The control box of an outdoor robot needs a lid that one person can open without tools.

- Box: 380 x 490 outside, open at the top, with a rim of thin sheet. z = 0 is the top of that rim.
- Seal: a sponge frame 12 wide and 10 thick lies over the rim and must be squeezed to 7.
- Four toggle latches sit on the box, one in the middle of each wall. Each pulls down on a catch plate on the lid, whose back stands 3.5 mm outside the box's wall.
- Each catch plate has two 3 mm rivets, side by side, 8 apart, at z = -1.
- Protection IP65: dust and water jets from any side.
- Full sun and rain; 200 a year.

At 200 a year a folded tray beats any moulded lid. It is 1.5 mm aluminium 5052, laser-cut, bent up on four sides and powder coated white against sun.

The catch plates set the outside at 387 x 497, 3.5 beyond the box on every side. That leaves 2 mm between lid and wall, just room for the rivets' inner heads. The lid's inner face lies 7 above the rim when shut, which is the seal's squeezed height.

The rim is 18 deep. It laps 9.5 over the box, so a jet from the side can't strike the sponge directly, and it gives the catch plates a wall. Their 3.1 mm holes lie 9.5 below the top, outside the box's wall, so the rivets need no sealing. The corners do. The long sides run past the ends with gaps of only 0.2, but where the bends meet, each corner is left with a hole 3 mm wide, through which a jet can strike the sponge. So all four holes are filled with silicone sealant after coating, before the sponge is glued in. It is a neutral-cure one, as the acid from the common kind can attack aluminium. Cut edges are broken by 0.2, as hands will hold them.

The part in CadQuery (millimetres):

```python
"""Lid, built upside down: the outer face of its top is at z = 0 and its rim points up. A height z here is 8.5 - z in the brief.
LID_TOP and CATCH_Z are heights on the robot; only the difference between them counts here."""

import cadquery as cq

EDGE_BREAK = 0.2  # on the cut edges, brushed by hand
WIDTH = 380
SKIN, SKIN_R, CORNER_GAP = 1.5, 1.5, 0.2  # thickness of the sheet, inner radius of its bends, and gap at the corners
BOX_L = 490
LID_TOP = 325
LID_H = 18
LID_GAP = 2
LID_OUT = LID_GAP + SKIN  # how far the lid stands out from the box
CATCH_HOLES = [(7, -4), (7, 4)]
CATCH_Z = LID_TOP - LID_H + SKIN
ABOVE = (True, True, False)


def folded(width, length, height):
    """A sheet bent up along two sides, running along y; outside sizes."""
    outside = cq.Workplane("XY").box(width, length, height, centered=ABOVE).edges("|Y and <Z").fillet(SKIN_R + SKIN)
    inside = (
        cq.Workplane("XY", origin=(0, 0, SKIN))
        .box(width - 2 * SKIN, length, height, centered=ABOVE)
        .edges("|Y and <Z")
        .fillet(SKIN_R)
    )
    return outside.cut(inside)


def pan(width, length, height):
    """Light sheet folded up round a floor at z = 0; outside sizes. The sides run on past the ends and close the corners."""
    bend = SKIN + SKIN_R
    x, y = (width - SKIN) / 2, (length - SKIN) / 2
    above_bend = cq.Workplane("XY", origin=(0, 0, bend))
    sides = above_bend.pushPoints([(-x, 0), (x, 0)]).box(SKIN, length, height - bend, centered=ABOVE)
    ends = above_bend.pushPoints([(0, -y), (0, y)]).box(
        width - 2 * (SKIN + CORNER_GAP), SKIN, height - bend, centered=ABOVE
    )
    return (
        folded(width, length - 2 * bend, height)
        .union(folded(length, width - 2 * bend, height).rotate((0, 0, 0), (0, 0, 1), 90))
        .union(sides)
        .union(ends)
    )


LID_W, LID_L = WIDTH + 2 * LID_OUT, BOX_L + 2 * LID_OUT

lid = pan(LID_W, LID_L, LID_H)  # the hole left in each corner is filled with neutral-cure silicone after coating

catch_points = [(y, LID_TOP - CATCH_Z - x) for x, y in CATCH_HOLES]
for plane in ("YZ", "XZ"):
    lid = lid.cut(cq.Workplane(plane).pushPoints(catch_points).circle(3.1 / 2).extrude(LID_L, both=True))

# The long edges of the rim and the upright edges at the corners, but not those inside a closed corner
result = (
    lid.edges(">Z or (|Z and (>Y or <Y))")
    .filter(lambda edge: edge.Length() > 2 * SKIN + 0.01)
    .chamfer(EDGE_BREAK)
)
```
